A micro servo tilts a camera platform inside a dry tube, and this bracket holds the servo on the chassis' upright 3 mm acrylic plate. Measured aft from the tilt axis, which is the servo's output, the servo's case (22.8 mm long, 12.2 mm high) is centred at 5.4 mm, its two M2 ear holes lie 27.2 mm apart about the same point, and the plate's front face lies at 18 mm, with a slot 20.4 mm high and 3.4 mm wide at the axis' height and a cut-out that leaves the rear screw free. The servo stalls at 0.25 N·m and must come out again after the bracket is fixed for good; the platform's back swings 60° each way at 14 mm from the axis, and 30 brackets are made a year. The servo goes in and out on its output's side of the bracket. Its lead, three 0.9 mm wires side by side, 3.4 mm wide in all, leaves the top of the case 12 mm aft of the axis and 5 mm from the end away from the output, so it lies beyond the bracket.

A flat plate square to the tilt axis does the job, so it is laser cut from 3 mm acrylic and cemented to the chassis.

- Its 20 mm tail passes through the plate's slot, and shoulders 28 mm high stop it on the front face and take the servo's twist.
- The window is 23.2 × 12.6 mm, 0.2 mm clear of the case all round. The screw holes are the ends of one 2.2 mm slot that opens into the window.
- At stall each ear screw pushes sideways with 0.25 N·m / 27.2 mm = 9.2 N. The two strips beside the window, 3.17 mm thick at their thinnest, where the nose's rounding nears the window's corners, share it: 4.6 N × 11.6 mm / 5.0 mm³ = 11 MPa in bending. The upper one is stiffer, for its shoulder is longer; even if it took the whole push, it would bear 21 MPa, and cast acrylic breaks at some 70 MPa.
- The nose is rounded with 8 mm corners and stays within 12.5 mm of the axis, so the platform's back passes with 1.5 mm to spare.
- The servo goes in and out with its lead on, so the 0.9 mm wires must pass between case and window, where a plain window leaves 0.4 mm at most. A notch in the window's upper edge, 5 mm wide and 2 mm deep and centred 12 mm aft of the axis, lets them through. The upper shoulder begins 8 mm aft of the axis, and the lower one 14 mm: that leaves 5.7 mm of acrylic above the notch, where a shoulder like the lower one would leave 1.7 mm.

The part in CadQuery (millimetres):

```python
"""Servo bracket. Its origin lies on the tilt axis, x points aft and y up; its tail passes through the chassis' upright plate."""

import cadquery as cq

SHEET = 3
PLAY = 0.4  # of a tab in its slot: covers the cut and the cast sheet's thickness
M2_HOLE = 2.2
TILT_Y = -18
SERVO = (22.8, 12.2, 22.5)
SERVO_MID = 5.4
SERVO_HOLES = 27.2
LEAD_OFF = 12  # of the servo's lead, aft of the tilt axis
LEAD_NOTCH = (5, 2)  # wide, deep


bracket = (
    cq.Workplane("XY")
    .polyline([(-12, -10), (-TILT_Y - 4, -10), (-TILT_Y - 4, -14), (-TILT_Y, -14), (-TILT_Y, -10), (-TILT_Y + 5.5, -10),
               (-TILT_Y + 5.5, 10), (-TILT_Y, 10), (-TILT_Y, 14), (-TILT_Y - 10, 14), (-TILT_Y - 10, 10), (-12, 10)])  # the upper shoulder is longer, to back the notch
    .close()
    .extrude(SHEET)
    .edges("|Z and <X").fillet(8)
    .edges("|Z and >X").fillet(1)
    .pushPoints([(SERVO_MID, 0)])
    .rect(SERVO[0] + PLAY, SERVO[1] + PLAY)
    .cutThruAll()
    .pushPoints([(SERVO_MID, 0)])
    .slot2D(SERVO_HOLES + M2_HOLE, M2_HOLE)  # the heads lie on the +z face, away from the servo's output; the servo's case keeps the nuts from turning
    .cutThruAll()
)

lead_notch = (
    cq.Workplane("XY")
    .center(LEAD_OFF, (SERVO[1] + PLAY) / 2)  # the servo's lead passes the window here
    .rect(LEAD_NOTCH[0], 2 * LEAD_NOTCH[1])
    .extrude(SHEET)
    .edges("|Z").fillet(1)
)

result = bracket.cut(lead_notch)
```
